- Joins a lift boom to a drone's wing; the boom carries a motor at each end.
- Datum: the boom's axis, midway between its motors; y aft, z up (mm).
- Boom: 16 diameter, along y. Dowels 3 × 28 cross it level at y ±60 and set its angle. It must come off downward.
- Clamp caps close on it from below at y ±60, each with four M3 screws at 13 to each side and 8 fore and aft of its middle.
- Spars run across: 20 diameter at y -46, z 32; 16 diameter at y 74, z 25. The wing's underside is at z 12.
- Two speed controllers, 25 × 55 × 8, hang beside the boom, centred 32 out, and need cooling air.
- Loads: 26 N up at y 490 or -490, singly or together; 28 N sideways on a leg at y ±340, 246 below the axis.
- Twenty a year, outdoors.

One motor alone pulls with 26 N × 490 mm = 12.7 N m, which the spars, 120 mm apart, take as a pair of about 106 N. They also share the 26 N itself, so a front motor loads the front spar's lug with about 122 N. The loads come from several sides, so the saddle is sintered from PA12, which is tough in all directions and gives this shape in one piece.

A lug 20 mm wide with a 3 mm wall goes round each spar and reaches down to the wing's underside. Glue enters through a 3 mm port on top.

A 20 mm wide beam joins the lugs to two clamping pads, 35 × 28 mm. The boom lies in a half-round cradle of 16.2 mm. Grooves of 3.4 mm hold its dowels to about half a degree, so a side load on a leg can't turn the boom further.

The screws go into brass inserts in 4 mm holes, since the caps come off for service and threads in nylon would wear.

A 2.5 mm shelf carries the controllers, with slots for ties and windows for air.

The model, in CadQuery:

```python
"""Boom saddle. The boom lies along y in the cradle underneath, and its two pins in grooves across it."""

import cadquery as cq

SIDES = (-1, 1)  # left, right
TUBE_Z = 292  # height of the boom's axis above the ground, as WING_Z is of the wing's underside
BOOM_D = 16
PLAY = 0.2
LONG_PIN = 28
WING_Y, WING_Z = -126, 304
CHORD = 300
MAIN_SPAR = (80, 20, 20)  # y, z, d
REAR_SPAR = (200, 13, 16)
CLAMP_LENGTH = 26
CLAMP_GAP = 1
CLAMP_SCREW_OUT = 5
CLAMP_SCREW_Y = 8
CLAMP_OUT = 9.5
CLAMP_Y = 60
SADDLE_GROOVE = 3.4
SADDLE_WALL = 4
LUG_WALL = 3
LUG_WIDTH = 20
GLUE_PORT = 3
INSERT_D, INSERT_LENGTH = 4, 6
LIFT_ESC, ESC_X, SHELF, SHELF_H = (25, 55, 8), 32, 2.5, 8
TIE = 1
TIE_WIDTH = 3.6
UP = (True, True, False)


def way_from(frame, way):
    """Where a spar crosses the y-z plane of a frame."""
    return WING_Y + way[0] - frame[0], WING_Z + way[1] - frame[1]


def grid(size, y=0, x=0):
    return [(x + i * size[0] / 2, y + j * size[1] / 2) for j in SIDES for i in SIDES]


def clamp_screws(y=0):
    return grid((BOOM_D + 2 * CLAMP_SCREW_OUT, 2 * CLAMP_SCREW_Y), y)


def spar_lug(d, foot):
    """Bonded round a spar that runs along x, through the port on top; it reaches down by foot."""
    r = d / 2 + LUG_WALL
    lug = (
        cq.Workplane("YZ")
        .moveTo(-r, 0)
        .threePointArc((0, r), (r, 0))
        .lineTo(r, -foot)
        .lineTo(-r, -foot)
        .close()
        .moveTo(0, 0)
        .circle((d + PLAY) / 2)
        .extrude(LUG_WIDTH / 2, both=True)
        .edges(cq.selectors.RadiusNthSelector(0))
        .chamfer(0.7)
    )
    return lug.cut(cq.Workplane("XY").circle(GLUE_PORT / 2).extrude(d))


top, rear = BOOM_D / 2 + SADDLE_WALL, WING_Y + REAR_SPAR[0] + REAR_SPAR[2] / 2 + LUG_WALL
height = top - CLAMP_GAP / 2
clamps = (
    cq.Workplane("XY", origin=(0, 0, CLAMP_GAP / 2))
    .pushPoints([(0, end * CLAMP_Y) for end in SIDES])
    .box(BOOM_D + 2 * CLAMP_OUT, CLAMP_LENGTH + 2, height, centered=UP)
    .edges("|Z")
    .fillet(3)
)
block = (
    cq.Workplane("XY", origin=(0, -CLAMP_Y, CLAMP_GAP / 2))
    .box(LUG_WIDTH, rear + CLAMP_Y, height, centered=(True, False, False))
    .union(clamps)
)

# for two speed controllers, with slots for their ties and windows for air
shelf_plane = cq.Workplane("XY", origin=(0, 0, SHELF_H))
slots = shelf_plane.pushPoints([(side * (ESC_X - LIFT_ESC[0] / 2 - TIE), 0) for side in SIDES]).box(
    2 * TIE, TIE_WIDTH + 1, SHELF, centered=UP
)
windows = (
    shelf_plane.pushPoints(grid((2 * ESC_X, LIFT_ESC[1] / 2)))
    .box(LIFT_ESC[0] - 8, LIFT_ESC[1] / 2 - 8, SHELF, centered=UP)
    .edges("|Z")
    .fillet(3)
)
shelf = (
    shelf_plane.box(2 * ESC_X + LIFT_ESC[0], LIFT_ESC[1] + 6, SHELF, centered=UP)
    .edges("|Z")
    .fillet(3)
    .cut(slots)
    .cut(windows)
)
block = block.union(shelf)

for spar in (MAIN_SPAR, REAR_SPAR):
    y, z = way_from((0, TUBE_Z), spar)
    block = block.union(spar_lug(spar[2], z - top).translate((0, y, z)))

for end in SIDES:
    inserts = (
        cq.Workplane("XY")
        .pushPoints(clamp_screws(end * CLAMP_Y))
        .circle(INSERT_D / 2)
        .extrude(INSERT_LENGTH + 2)
    )
    groove = (
        cq.Workplane("YZ")
        .moveTo(end * CLAMP_Y, 0)
        .circle(SADDLE_GROOVE / 2)
        .extrude((LONG_PIN + PLAY) / 2, both=True)
    )
    block = block.cut(inserts).cut(groove)

boom = cq.Workplane("XZ").circle((BOOM_D + PLAY) / 2).extrude(CHORD / 2, both=True)

result = block.cut(boom)
```
